480 a year are needed of a part that carries one propeller motor at the end of a drone's arm and slides into the arm's sleeve with the beam beneath it. Datum: motor axis at x 0, y 0; x points outward.

- Motor: 42 mm base, four M3 threads on a 25 mm circle at 45 degrees. Its shaft and an 11 mm clip stick out 2.2 mm underneath.
- Three 2.2 mm motor leads pass down through it at y 16, in a rubber grommet for a 10 × 4.5 slot.
- Beam below: 8 mm wide, from x −108 to 7. M4 screws at x −102 and −47, M3 at −75 and −38.5.
- A bar under the head, 26 mm long, 8 wide and 10 high, lies against the beam's side from y −4 to −12. The two motor screws at y −8.8 pass through it. An M3 screw 5.5 mm below the plate clamps it to the beam; it is driven from −y with the plate and motor in place.
- The sleeve's pads slide over the top, 4.3 mm above the beam, from x −108 to −43; the screw at −75 is fitted before that.
- The pod's shell leaves a 14.6 mm wide passage along the beam.
- Load: 27.5 N thrust, 0.6 N·m torque.

Everything here lies in one plane, so a laser-cut 6061 plate does it, with one countersink added. At 4 mm it leaves 0.3 mm under the sleeve's pads. The screw at x −75 is countersunk because a raised head would jam there.

The tongue is 14 mm wide to pass the shell. If it carried the thrust alone from the screw at x −38.5, the moment would be 27.5 × 38.5 = 1,060 N·mm. Over the 10.6 × 4 mm left beside that hole this is 37 MPa, far below yield.

The head is a 44 mm disc with three flats at 14.5 mm from the axis, which trim metal outside the motor screws. The fourth side stays round to surround the lead slot. A 13 mm centre hole clears the shaft's clip. Two slots, 16 × 6, lighten the tongue between its screws.

CAD program (OpenSCAD, mm):

```openscad
// Motor seat.

$fn = 96;
eps = 0.01;

CLEAR_3 = 3.4;
CLEAR_4 = 4.5;
SUNK_HEAD = 6.72;  // ISO 10642 M3
SLEEVE_SCREW_XS = [-102, -47];
SHELL_SCREW_X = -38.5;
SEAT_SCREW_X = -75;
SPINE_X = -108;
SEAT_D = 44;
SEAT_W = 14;
SEAT_T = 4;
SEAT_SLOT = [10, 4.5];
SEAT_SLOT_Y = 16;
SEAT_FLAT = 14.5;  // three flats on the seat's head save weight; the one at -y also leaves room to drive the bar's screw
SPINE_WINDOWS = [-88.5, -61];  // centres
WINDOW_L = 16;
MOTOR_PCD = 25;  // four M3, the usual motor base
CORNER_R = 3;
END_R = 5;

module round_outer(r) {
    offset(r = r) offset(delta = -r) children();
}

module round_inner(r) {
    offset(r = -r) offset(delta = r) children();
}

module slot(length, width) {
    hull()
        for (s = [-1, 1])
            translate([s * (length - width) / 2, 0])
                circle(d = width);
}

module head() {
    intersection() {
        circle(d = SEAT_D);
        translate([-SEAT_FLAT, -SEAT_FLAT])
            square([2 * SEAT_FLAT, SEAT_D]);
    }
}

module spine() {
    translate([SPINE_X, -SEAT_W / 2])
        square([-SPINE_X, SEAT_W]);
}

module outline() {
    difference() {
        round_inner(CORNER_R) {
            round_outer(CORNER_R) head();
            round_outer(END_R) spine();
        }
        circle(r = 6.5);
        for (k = [0:3])
            rotate(45 + 90 * k)
                translate([MOTOR_PCD / 2, 0])
                    circle(d = CLEAR_3);
        for (x = [SHELL_SCREW_X, SEAT_SCREW_X])
            translate([x, 0])
                circle(d = CLEAR_3);
        for (x = SLEEVE_SCREW_XS)
            translate([x, 0])
                circle(d = CLEAR_4);
        // for the motor's leads
        translate([0, SEAT_SLOT_Y])
            slot(SEAT_SLOT[0], SEAT_SLOT[1]);
        for (x = SPINE_WINDOWS)
            translate([x, 0])
                slot(WINDOW_L, SEAT_W - 2 * SEAT_T);
    }
}

// A 90 degree countersink, its wide end at z = 0.
module countersink() {
    depth = (SUNK_HEAD - CLEAR_3) / 2;
    translate([0, 0, -depth])
        cylinder(h = depth + eps, r1 = CLEAR_3 / 2, r2 = SUNK_HEAD / 2 + eps);
}

difference() {
    linear_extrude(SEAT_T) outline();
    translate([SEAT_SCREW_X, 0, SEAT_T]) countersink();
}
```
